A robot's position encoders live on a small battery board while the supply is off. This part closes the opening through which the board is reached, and carries the board out with it.

Measured from the middle of the opening:
- Opening 38 × 80 mm in a 4 mm steel plate, with M4 threads at (0, ±46) and a 0.5 mm gasket.
- Board 36 × 78 × 1.6 mm, with 3.2 mm holes at (±14, ±35). It must hang behind the opening, clear of this part.
- A connector flange lies 24.5 mm to the left, screw heads 25.5 mm to the right.
- The encoders keep their counts for 11 minutes without the cell, so opening must be quick.
- Dust and splashes, IP54.
- Quantity: 300 a year.

Two screws and a flat plate make the quickest access, so this is a laser-cut blank of S235 with no bends, zinc plated against splashes.

It measures 46 × 102 mm. The width leaves 1.5 mm to the connector's flange and still gives 4 mm of land on the gasket along each long side. The ends have 11 mm, which holds the two 4.5 mm screw holes at ±46. Only the ends are screwed, so the plate is 4 mm thick to press the gasket in between.

Four reamed 4.2 mm holes at (±14, ±35) take pressed-in M3 standoffs. The board is screwed to these and leaves with the lid, so the cell is changed in the open and not by feel inside the housing. The corners are rounded to 4 mm.

The model, in FreeCAD:

```python
"""Battery lid."""

import FreeCAD as App
import Part
from FreeCAD import Vector

CLEAR = {3: 3.4, 4: 4.5, 5: 5.5, 6: 6.6, 8: 9, 10: 11, 12: 13.5}
PLATE_T = 4


def corners(a, b):
    return [(a / 2, b / 2), (-a / 2, b / 2), (-a / 2, -b / 2), (a / 2, -b / 2)]


BOARD_W = 36
BOARD_H = 78
STANDOFF_D = 4.2
BOARD_HOLES = corners(BOARD_W - 8, BOARD_H - 8)
LID = (46, 102, 4)
LID_SCREWS = [(0, 46), (0, -46)]

length, width, radius = LID
lid = Part.makeBox(length, width, PLATE_T, Vector(-length / 2, -width / 2, 0))
lid = lid.makeFillet(radius, [e for e in lid.Edges if e.BoundBox.ZLength > PLATE_T / 2])

screws = [Part.makeCylinder(CLEAR[4] / 2, PLATE_T + 2, Vector(x, y, -1)) for x, y in LID_SCREWS]
standoffs = [Part.makeCylinder(STANDOFF_D / 2, PLATE_T + 2, Vector(x, y, -1)) for x, y in BOARD_HOLES]
lid = lid.cut(screws + standoffs)

result = lid
Part.show(result)
```
